Design the chamber that a centrifuge's rotor spins in. It is cooled from outside, wiped with 70% ethanol and often wet. Heights are from the bench, radii from the spindle.

The buckets sweep out to radius 218.3 and down to 126. The motor, 194 across its flange, must lift out through the floor; a rubber boot then closes that opening. The floor's upper face lies at 112.

At the top, the chamber passes a deck hole of radius 229, with the deck's top face at 300. A rubber seal pushes over the rim and fills the gap. A cooling jacket of 226.15 inner radius is soldered on outside, between heights 138 and 290, and takes out 700 W. Insulation fills the space to a guard of radius 255.

A 10 mm drain tube enters the floor 125 behind the spindle, and an 8 mm temperature probe 125 in front. We build 3,000 a year.

The chamber must be smooth, wet-proof and thin enough to pass heat, so it is pressed from one round blank of 1 mm stainless 304, with a grey PTFE finish. Its wall has no seam to clean or to leak.

The inner radius of 225 mm clears the buckets by 6.7 mm, and the 226 mm outside leaves 0.15 mm for solder under the jacket. The wall hardly hinders the cooling: 700 W through 0.215 m² of 1 mm steel costs 0.2 K.

The drawn depth is 193 mm. That needs a blank of about 730 mm for a 452 mm cup, a ratio of 1.6, which a single draw can reach. A 25 mm inner radius at the floor helps the metal flow and is easy to wipe.

The floor has a 200 mm hole, so the motor's flange passes with 3 mm a side. The rim ends at height 304, 4 mm above the deck, where the seal grips it. Drain and probe have holes of 10.1 and 8.2 mm.

The part in CadQuery (millimetres):

```python
"""Bowl."""

import cadquery as cq

BOWL_R, BOWL_T, BOWL_Z, BOWL_TOP, BOWL_CORNER, BOWL_HOLE_R = 225, 1, 112, 304, 25, 100  # the motor comes out through the hole
DRAIN_AT = (0, 125)
DRAIN_D = 10
PROBE_AT = (0, -125)
PROBE_D = 8


def bore(d, z0, z1, at):
    return cq.Workplane("XY", origin=(0, 0, z0)).pushPoints(at).circle(d / 2).extrude(z1 - z0)


r, z = BOWL_R + BOWL_T, BOWL_Z - BOWL_T
corner_r, corner_z = BOWL_R - BOWL_CORNER, BOWL_Z + BOWL_CORNER  # centre of both corner arcs

bowl = (
    cq.Workplane("XZ")
    .moveTo(BOWL_HOLE_R, z)
    .lineTo(corner_r, z)
    .tangentArcPoint((r, corner_z), relative=False)
    .lineTo(r, BOWL_TOP)
    .lineTo(BOWL_R, BOWL_TOP)
    .lineTo(BOWL_R, corner_z)
    .tangentArcPoint((corner_r, BOWL_Z), relative=False)
    .lineTo(BOWL_HOLE_R, BOWL_Z)
    .close()
    .revolve(360, (0, 0, 0), (0, 1, 0))
    .cut(bore(DRAIN_D + 0.1, z, BOWL_Z, [DRAIN_AT]))
    .cut(bore(PROBE_D + 0.2, z, BOWL_Z, [PROBE_AT]))
)

result = bowl
```
